Keep driving rain out between a generator's lid and its walls.

- The lid measures 1182 x 646 mm, and its front bows out by 20 more. Its underside is a rim, flat from 5 to 21 mm inside the outer face. The rim's inner edge turns the front corners at a radius of 54 and the rear ones at 27.
- With the lid locked, the rim stands 6 mm above the walls' top flanges. These lie 1 to 21 mm inside the lid's outer face at the ends, and 7 to 27 mm inside it at the rear.
- At the front a separate strip will be glued under the seal.
- A lock draws the lid down, so the seal must yield easily and spring back after each opening.
- Yearly need: 20,000 sets.

One soft profile that runs right round has a single joint, where four strips would have four, at the corners. I extrude it in EPDM sponge, cut about 3.5 m and glue it under the rim. Its ends butt at the middle of the rear.

The section is 19 mm wide and 9 high, so the 6 mm gap squeezes it by 3. It is hollow with 2 mm walls: the 5 mm cavity closes to 2, and the lock only bends the walls. A solid strip would have to be crushed by a third of its height.

It lies from 3 to 22 mm inside the lid's face. That puts 15 mm of its width over the rear flange and 18 over the end ones. The edges are rounded by 4, which leaves a flat of 11 for the glue, wholly on the flat of the rim.

At the corners its inner side bends to radii of 53 and 26, close to the rim's edge.

The part in CadQuery (millimetres):

```python
"""Rim seal. A hollow profile of EPDM sponge, stuck flat under the turned-in rim; its ends butt at the rear."""

import cadquery as cq

GAUGE_11 = 3.04
BASE_T = GAUGE_11
WALL_Z = (BASE_T, 716)
LID_L = 1182
LID_W = 646
LID_SHUT_Z = 722
LID_BOW, LID_BOW_X, LID_BOW_R = 20, 250, 3000
SEAL_INSET = 3
SEAL_W = 19
SEAL_R = 4
SEAL_WALL = 2
SEAL_CORNERS = (75, 48)
RIM_SQUEEZE = 3
SEAL_DROP = WALL_Z[1] - LID_SHUT_Z - RIM_SQUEEZE
SEAM_GAP = 0.2

LID_PLAN = (
    cq.Sketch()
    .polygon([
        (LID_BOW_X, -LID_W / 2 - LID_BOW),
        (LID_L / 2, -LID_W / 2),
        (LID_L / 2, LID_W / 2),
        (-LID_L / 2, LID_W / 2),
        (-LID_L / 2, -LID_W / 2),
        (-LID_BOW_X, -LID_W / 2 - LID_BOW),
        (LID_BOW_X, -LID_W / 2 - LID_BOW),
    ])
    .vertices(">>Y[1]").fillet(SEAL_CORNERS[0]).reset()
    .vertices(">Y").fillet(SEAL_CORNERS[1]).reset()
    .vertices("<Y").fillet(LID_BOW_R).reset()
    .wires().val()
)  # with the radii that the rim seal follows


def slab(inset, wall):
    """The lid's plan, that much within its outline, as thick as the seal less a wall above and below."""
    return (
        cq.Workplane("XY")
        .add(LID_PLAN)
        .toPending()
        .offset2D(-inset)
        .extrude(SEAL_DROP + 2 * wall)
        .translate((0, 0, -wall))
    )


def ring(wall):
    return (
        slab(SEAL_INSET + wall, wall)
        .cut(slab(SEAL_INSET + SEAL_W - wall, wall))
        .faces("|Z").edges()
        .fillet(SEAL_R - wall)
    )


seam = (
    cq.Workplane("XY", origin=(0, 0, SEAL_DROP))
    .box(SEAM_GAP, LID_W, -SEAL_DROP, centered=(True, False, False))
)

result = ring(0).cut(ring(SEAL_WALL)).cut(seam)
```
